In a robot's wrist, two side plates swing about the pitch axis, and this part joins them and carries the last joint module. Everything is measured from that axis. The plates' inner faces are 88.5 mm apart. Each has four holes for M2.5 at ±5.5 and ±16.5 mm from its middle, 35.7 mm from the axis. The module is 42 mm square, and its rear face stands 39 mm from the axis. Its rear stub is Ø10 for 1.5 mm, then Ø8, and 6.2 mm long in all. Its M2.5 threads lie at ±17.5 mm both ways, beginning 11 mm beyond the rear face and 5 mm deep. The pitch module turns inside the yoke, and the cable clamp on its side reaches 31.9 mm from the axis. The wrist's motor twists the part with up to 8 N m from one plate. Dry room, 20 a year.

Between the cable clamp at 31.9 mm and the module at 39 mm there are 7.1 mm. A flat plate 6 mm thick and 42 mm wide fits there, with its underside 33 mm from the axis and 1.1 mm to spare. It is milled from 6061-T6 on two sides and anodised.

A Ø10 bore centres the module on the first step of its stub. Four M2.5 × 20 screws come from below. Their heads sink 1.5 mm, stand 1 mm proud, and stay 35 mm from the axis. That leaves 4.5 mm of thread in the module.

Each end has four M2.5 threads, 6.3 mm deep, drilled in a jig. Beside the bore two strips of 16 × 6 mm remain, so 8 N m gives about 8,000 / (2 × 0.26 × 16 × 6²) = 27 MPa of shear, which is low for this alloy.

CAD program (CadQuery, mm):

```python
"""Wrist bridge. z = 0 is its underside, 33 mm from the pitch axis; y runs along that axis, and the module stands on top."""

import cadquery as cq

PITCH = {2: 0.4, 2.5: 0.45, 3: 0.5, 4: 0.7, 5: 0.8, 6: 1, 16: 1.5}
CLEARANCE = {2: 2.3, 2.5: 2.8, 3: 3.4, 5: 5.5, 6: 6.6}
COUNTERBORE = {2: 4.1, 2.5: 4.8, 3: 6.4, 5: 9, 6: 11}
LEAD = 0.3  # lead-in chamfer

# The small servo module
side = 42  # square case
corner = 17.5  # corner screws and side rows, from the axis
screw = 2.5  # thread of horn, corners and side rows
horn_t = 4
idler_bearing = (8, 16, 5)  # bore, outside, width
shoulder = idler_bearing[0] + 2  # of the rear stub; it is the pilot of a roll joint

HOLE_PITCH = 12  # side rows, and the edge screws of a large yoke; those of a small one, as here, stand 1 closer
IDLER_GAP = 0.5

length = 84
span = length + IDLER_GAP + horn_t  # between the cheeks of its yoke

WRIST_SINK = 1.5
WRIST_BRIDGE_Z, WRIST_BRIDGE_T = 33, 6
WRIST_EDGE = WRIST_BRIDGE_Z + WRIST_BRIDGE_T / 2 - 0.3  # the edge screws


def tapped(places, d, depth):
    """A blind thread, with the tap drill's hole below it."""
    return (
        places.circle(d / 2).extrude(depth)
        .union(places.circle((d - PITCH[d]) / 2).extrude(depth + 2 * PITCH[d]))
    )


bridge = (
    cq.Workplane("XY")
    .box(side, span, WRIST_BRIDGE_T, centered=(True, True, False))
    .faces(">Z").workplane().hole(shoulder)
    .faces(">Z").edges("%CIRCLE").chamfer(LEAD)
    .faces("<Z").workplane(origin=(0, 0, 0))
    .rarray(2 * corner, 2 * corner, 2, 2)
    .cboreHole(CLEARANCE[screw], COUNTERBORE[screw], WRIST_SINK)
)

edge_row = (
    cq.Workplane("XZ", origin=(0, span / 2, WRIST_EDGE - WRIST_BRIDGE_Z))
    .rarray(HOLE_PITCH - 1, 1, 4, 1)
)
edge_holes = tapped(edge_row, screw, 6.3)

result = bridge.cut(edge_holes).cut(edge_holes.mirror("XZ"))
```
